A small quadcopter charges through its feet when it stands in its dock. This part joins a clamp on a front arm to the foot below it.

Heights are taken from the part's lower face, in mm.

- Below: a sliding pad 20 across, held on by a brass contact whose 8 mm shank is glued 14 deep into this part. A wire is soldered to the shank's end and has to come out sideways.
- Above: the clamp's underside is at 54. It has a pocket 10.4 × 6 and 10.3 deep, crossed by a 2.2 mm screw at 59.5.
- The foot stands in a socket of 22 bore.
- Landing: 25 N down with 9 N sideways at the foot, which is 5 below this part.
- Every gram costs flight time. Outdoors, in sun.
- 200 a year.

Few are needed and the shape is simple but hollow at one end, so it is printed upright, solid, in ASA, which stands sunlight.

The lower 26 mm is a 20 mm sleeve, matching the pad and clear of the 22 mm socket. Above it the post narrows to 17 mm to save weight. An 8.2 mm bore, 20 mm deep, takes the shank and leaves 6 mm for the solder joint. It ends in a cone, so it prints without support. A 4.5 mm cross hole at 18 mm lets the wire out.

On top, a 10 × 6 × 10 mm tongue fills the clamp's pocket and a 2.5 mm hole takes its screw. The tongue's root is the weak place: 9 N × 59 mm = 531 N mm, over 60 mm³, gives 9 N/mm² across the layers. The post's wide shoulder bears on the clamp and relieves it.

The model, in build123d:

```python
"""Front leg."""

from build123d import *

CUT = Mode.SUBTRACT
ARMS = {"front": (164, -198, -35, 165, 61, 42), "rear": (127, 100, 42, 145, 49, 38)}
LEG_DROP = 16
CLAMP_BELOW = 18
CLAMP_SCREW_Z = (10, -12.5)
POST_D, SLEEVE_D, SLEEVE_H, POST_TONGUE, LEAD_Z = 17, 20, 26, (10, 6, 10), 18
PAD_T = 5
FOOT_SHANK = (8, 16)


def block(x0, x1, y0, y1, z0, z1, mode=Mode.ADD):
    with Locations(((x0 + x1) / 2, (y0 + y1) / 2, (z0 + z1) / 2)):
        Box(abs(x1 - x0), abs(y1 - y0), abs(z1 - z0), mode=mode)


def rounds(axis, centres, d, a, b, mode=Mode.ADD):
    """Cylinders along an axis from a to b; a centre is given in the other two coordinates."""
    middle = (a + b) / 2
    spots = [{"x": (middle, u, v), "y": (u, middle, v), "z": (u, v, middle)}[axis] for u, v in centres]
    with Locations(*spots):
        Cylinder(d / 2, abs(b - a), rotation={"x": (0, 90, 0), "y": (90, 0, 0), "z": (0, 0, 0)}[axis], mode=mode)


def holes(axis, centres, d, a, b):
    rounds(axis, centres, d, a, b, CUT)


def turned(profile, mode=Mode.ADD):
    """A profile of (radius, z) revolved about z."""
    revolve(Face(Wire.make_polygon([(r, 0, z) for r, z in profile])), Axis.Z, mode=mode)


end = "front"

top = LEG_DROP + ARMS[end][4] - CLAMP_BELOW - PAD_T
bore, deep = FOOT_SHANK[0] / 2 + 0.1, LEAD_Z + 2
with BuildPart() as post:
    turned([(bore + 0.5, 0), (SLEEVE_D / 2, 0), (SLEEVE_D / 2, SLEEVE_H), (POST_D / 2, SLEEVE_H + 4), (POST_D / 2, top), (0, top), (0, deep + bore), (bore, deep), (bore, 0.5)])
    block(-POST_TONGUE[0] / 2, POST_TONGUE[0] / 2, -POST_TONGUE[1] / 2, POST_TONGUE[1] / 2, top, top + POST_TONGUE[2])
    holes("y", [(0, top + CLAMP_BELOW + CLAMP_SCREW_Z[1])], 2.5, -POST_D, POST_D)
    holes("y", [(0, LEAD_Z)], 4.5, -SLEEVE_D, SLEEVE_D)  # the contact's lead

result = post.part
```
